The nose of our two-wheeled combat robot slides on two runners, and this is the runner. It also passes the weapon's blows into the arena floor.

Heights are from the floor, lengths from the body's front face, forward.

- Floor: flat and dry, with loose chips. Contact belongs 47 mm forward, 5 mm ahead of the drum's axis.
- Arm above: a flat underside, free for 6.5 mm to one side of the runner's centreline and 12.5 mm to the other, 12 mm above the floor at the body and rising forward at 16.2°. It ends 62 mm forward. It has two M3 threads square to that face, 19 and 33 mm forward, on the runner's centreline.

The worst blow presses 1,850 N straight down through one runner. In normal driving it carries about 2 N and slides in all directions as the robot turns. It wears, so it must come off from below. We need twenty a year.

A blow of 1,850 N comes down near the front of the runner, so the part is a solid block under the arm, not a bracket. It is PETG, printed with its profile on the bed so that the layers lie along the load.

It is 12 mm wide and runs from 12 to 54 mm forward. Its upper front corner is rounded, so it bears on the arm only up to 51.4 mm. The load acts 4.4 mm behind that, so it presses on about 13.2 mm of the arm: the peak is 2 × 1,850/(13.2 × 12) = 23 MPa, which PETG stands.

The foot has a radius of 7 mm, lowest at 47 mm, and rides over chips forward and back; its sides are square, so chips may catch there as the robot turns. Behind it the underside rises at 18°, which keeps the contact where it belongs. A full blow will flatten the foot a little; that is accepted on a wear part.

Two M3 screws hold it, with 4 mm of plastic under heads sunk clear of the floor.

The model, in CadQuery:

```python
"""Skid. A runner that stands on z = 0 and bears on the arm's lower slope.

y runs rearward from the body's front face, so lengths forward are negative.
"""

from math import atan, cos, radians, sin, tan
import cadquery as cq

M3_CLEAR = 3.4
M3_BORE = 6
AXIS_Z = 46  # wheels and drum share this height
CHASSIS_H = 68
CHASSIS_Z = AXIS_Z - CHASSIS_H / 2
DRUM_Y = -42
ARM_OUTLINE = [(-DRUM_Y, CHASSIS_H / 2), (-20, 16), (-24, 9)]  # upper half
SKID_Y = DRUM_Y - 5
SKID_W = 12
SKID_R = 7
SKID_TAIL = -12
SKID_RISE = 18
SKID_SCREWS, SKID_GRIP = (-19, -33), 4
ARM_SLOPE = atan((ARM_OUTLINE[0][1] - ARM_OUTLINE[1][1]) / (ARM_OUTLINE[0][0] - ARM_OUTLINE[1][0]))


def under_arm(y):
    """The point (y, z) on the arms' lower slope."""
    return y, CHASSIS_Z - y * tan(ARM_SLOPE)


SKID_HOLES = [
    cq.Plane(origin=(0, *under_arm(y)), xDir=(1, 0, 0), normal=(0, -sin(ARM_SLOPE), -cos(ARM_SLOPE)))
    for y in SKID_SCREWS
]

front, rise = SKID_Y - SKID_R, radians(SKID_RISE)
toe = SKID_R * (1 - 1 / cos(rise) - tan(rise))
skid = (
    cq.Workplane("YZ")
    .polyline([
        (front, toe),
        (SKID_TAIL, toe + (SKID_TAIL - front) * tan(rise)),
        under_arm(SKID_TAIL),
        under_arm(front),
    ])
    .close()
    .extrude(SKID_W / 2, both=True)
)
skid = skid.edges("|X").edges("<Z").fillet(SKID_R)
skid = skid.edges("|X").edges(">Z").fillet(2)

for hole in SKID_HOLES:
    skid = skid.cut(cq.Workplane(hole).circle(M3_CLEAR / 2).extrude(SKID_GRIP))
    skid = skid.cut(cq.Workplane(hole).workplane(offset=SKID_GRIP).circle(M3_BORE / 2).extrude(AXIS_Z))

result = skid
```
